Under a welding robot's collision mount this part grips the torch so that a replacement returns to the same place. The datum is the torch axis at the mount's lower face, z up: the mount offers M5 threads at (21, 17), (21, -17) and (-21, -17) mm and 4 mm pin holes at (24, -6) and (0, 20), and the torch has a 30 mm shank down to z = -44, where its collar begins with a 4 mm index hole at (24, 0). A seam sensor's flat bracket bolts to the side at y = -25 with M5 at x = 12, z = -20 and -36. Twist reaches 20 N m, spatter is constant, and the yearly number is 150.

Gripping a round shank without marking it calls for a split clamp. A block of 6061-T6, 88 × 50 × 44 mm, is milled, bored 30 mm through and then slit 2 mm wide from the bore to one end.

Two M6 screws close the slit. Even at 5 kN each they hold 10,000 × 0.15 × 0.030 = 45 N m, against 20. Only one jaw is screwed to the mount behind the bore; the other has no screw there, so its end can close.

The M5 mounting screws go in from below, with heads sunk 8 mm into the block. Two 4 mm pins locate the block on the mount and a third indexes the torch, so position does not depend on the screws.

The side at y = -25 stays flat and has two blind threads for the sensor's bracket. Aluminium keeps weight off the wrist: the block is about 0.4 kg.

The model, in build123d:

```python
"""Torch holder."""

import math
from collections import namedtuple
from build123d import *

STOCK = 3
LEAD = 0.5
PITCH = {3: 0.5, 4: 0.7, 5: 0.8, 6: 1, 8: 1.25, 10: 1.5, 12: 1.75, 16: 2, 32: 1.5}  # M32 x 1.5 is the gland thread of EN 60423
CLEAR = {3: 3.4, 4: 4.5, 5: 5.5, 6: 6.6, 8: 9, 10: 11, 12: 13.5, 16: 18}
INDEX_PIN = (4, 12)


def top(z, x=0, y=0):
    return Plane((x, y, z), (1, 0, 0), (0, 0, 1))


def under(z, x=0, y=0):
    return Plane((x, y, z), (1, 0, 0), (0, 0, -1))


def right(y, x=0, z=0):
    return Plane((x, y, z), (1, 0, 0), (0, -1, 0))


def left(y, x=0, z=0):
    return Plane((x, y, z), (-1, 0, 0), (0, 1, 0))


def from_behind(points):
    return [(-x, y, *r) for x, y, *r in points]


def outline(*points):
    """A face through corners (x, y) or (x, y, radius), counter-clockwise."""
    spots, runs = [Vector(p[0], p[1]) for p in points], []
    for k, spot in enumerate(spots):
        a, b = (spots[k - 1] - spot).normalized(), (spots[(k + 1) % len(spots)] - spot).normalized()
        if len(points[k]) > 2 and points[k][2]:
            r, half = points[k][2], math.acos(a.dot(b)) / 2
            runs.append([spot + a * (r / math.tan(half)), spot + (a + b).normalized() * (r / math.sin(half) - r), spot + b * (r / math.tan(half))])
        else:
            runs.append([spot])
    return closed(runs)


def closed(runs):
    """Corners and three-point arcs, joined by straight lines."""
    edges = []
    for run, following in zip(runs, runs[1:] + runs[:1]):
        if len(run) == 3:
            edges.append(Edge.make_three_point_arc(*run))
        if (following[0] - run[-1]).length > 1e-6:
            edges.append(Edge.make_line(run[-1], following[0]))
    return Face(Wire(edges))


def rect(x0, x1, y0, y1, r=0):
    return outline((x0, y0, r), (x1, y0, r), (x1, y1, r), (x0, y1, r))


def disc(d, x=0, y=0):
    return Face(Wire.make_circle(d / 2, top(0, x, y)))


def pad(plane, shape, height, taper=0, mode=Mode.ADD):
    extrude(plane * shape, height, dir=plane.z_dir, taper=taper, mode=mode)


def cut(plane, shape, height):
    pad(plane, shape, height, mode=Mode.SUBTRACT)


def turned(profile, plane=Plane.XY, mode=Mode.ADD):
    """Revolves corners (radius, height) about the plane's normal."""
    revolve(plane.location * (Plane.XZ * outline(*profile)), Axis(plane.origin, plane.z_dir), mode=mode)


def pierce(plane, points, d, depth):
    """Round holes from the plane down into the piece."""
    extrude([plane * disc(d, *p) for p in points], depth, dir=-plane.z_dir, mode=Mode.SUBTRACT)


Facing = namedtuple("Facing", "plane shape stock", defaults=(STOCK,))
Pocket = namedtuple("Pocket", "plane shape depth")
Bore = namedtuple("Bore", "plane d depth lead", defaults=(LEAD,))
Spigot = namedtuple("Spigot", "plane d depth stock")  # milled round the outside
BackFacing = namedtuple("BackFacing", "plane d depth")  # cut through a bore, on the far side of a wall; its normal points the way that the cutter leaves
Drilled = namedtuple("Drilled", "plane points d depth")
Sunk = namedtuple("Sunk", "plane points d depth")
Reamed = namedtuple("Reamed", "plane points d depth")
Tapped = namedtuple("Tapped", "plane points d depth through spare", defaults=(False, 2))  # spare: pitches drilled past the tap in a blind hole


def pin_holes(plane, points, pin):
    return Reamed(plane, points, pin[0], pin[1] / 2 + 1)


def tap_drill(thread):
    """Diameter and depth of the hole that a thread is tapped in."""
    return thread.d - PITCH[thread.d], thread.depth + (0 if thread.through else thread.spare * PITCH[thread.d])


def machine(features):
    for f in features.values():
        if isinstance(f, Facing):
            cut(f.plane, f.shape, f.stock + 1)
        elif isinstance(f, Pocket):
            cut(f.plane, f.shape, -f.depth)
        elif isinstance(f, Spigot):
            turned([(f.d / 2, -f.depth), (f.d / 2 + f.stock, -f.depth), (f.d / 2 + f.stock, 0), (f.d / 2, 0)], f.plane, Mode.SUBTRACT)
        elif isinstance(f, BackFacing):
            cut(f.plane, disc(f.d), -f.depth)
        elif isinstance(f, Bore):
            mouth = [(f.d / 2, -f.lead), (f.d / 2 + f.lead, 0)] if f.lead else [(f.d / 2, 0)]
            turned([(0, -f.depth), (f.d / 2, -f.depth), *mouth, (0, 0)], f.plane, Mode.SUBTRACT)
        else:
            pierce(f.plane, f.points, f.d, f.depth)
            if isinstance(f, Tapped) and not f.through:
                pierce(f.plane, f.points, *tap_drill(f))


HOLDER_PINS, TORCH_PIN = [(24, -6), (0, 20)], (24, 0)  # locate the holder on the mount, and index the torch's neck
HOLDER_H, HOLDER_W, HOLDER_X, HOLDER_SLIT, TORCH_D = 44, 50, (-56, 32), 2, 30
HOLDER_SCREWS, HOLDER_GRIP = [(21, 17), (21, -17), (-21, 17)], 36
HOLDER = ((HOLDER_X[0], -HOLDER_W / 2, 14), (HOLDER_X[1], -HOLDER_W / 2, 4), (HOLDER_X[1], HOLDER_W / 2, 4), (HOLDER_X[0], HOLDER_W / 2, 14))
PINCH_SCREWS = [(-34, -11), (-34, -33)]
BRACKET_SCREWS = [(12, -20), (12, -36)]
HOLDER_CUTS = {
    "torch seat": Bore(under(-HOLDER_H), TORCH_D, HOLDER_H),
    "mount pin holes": pin_holes(top(0), HOLDER_PINS, INDEX_PIN),
    "torch pin hole": pin_holes(under(-HOLDER_H), [TORCH_PIN], INDEX_PIN),
    "screw holes": Drilled(under(-HOLDER_H), HOLDER_SCREWS, CLEAR[5], HOLDER_H),
    "screw seats": Sunk(under(-HOLDER_H), HOLDER_SCREWS, 9.5, HOLDER_H - HOLDER_GRIP),
    "pinch holes": Drilled(left(HOLDER_W / 2), from_behind(PINCH_SCREWS), CLEAR[6], HOLDER_W / 2 - 1),
    "pinch seats": Sunk(left(HOLDER_W / 2), from_behind(PINCH_SCREWS), 11, 7),
    "pinch threads": Tapped(right(-HOLDER_W / 2), PINCH_SCREWS, 6, HOLDER_W / 2, True),
    "bracket threads": Tapped(right(-HOLDER_W / 2), BRACKET_SCREWS, 5, 9.5),
}

with BuildPart() as holder:
    pad(top(-HOLDER_H), outline(*HOLDER), HOLDER_H)
    machine(HOLDER_CUTS)
    cut(top(-HOLDER_H), rect(HOLDER_X[0], 0, -HOLDER_SLIT / 2, HOLDER_SLIT / 2), HOLDER_H)

result = holder.part
```
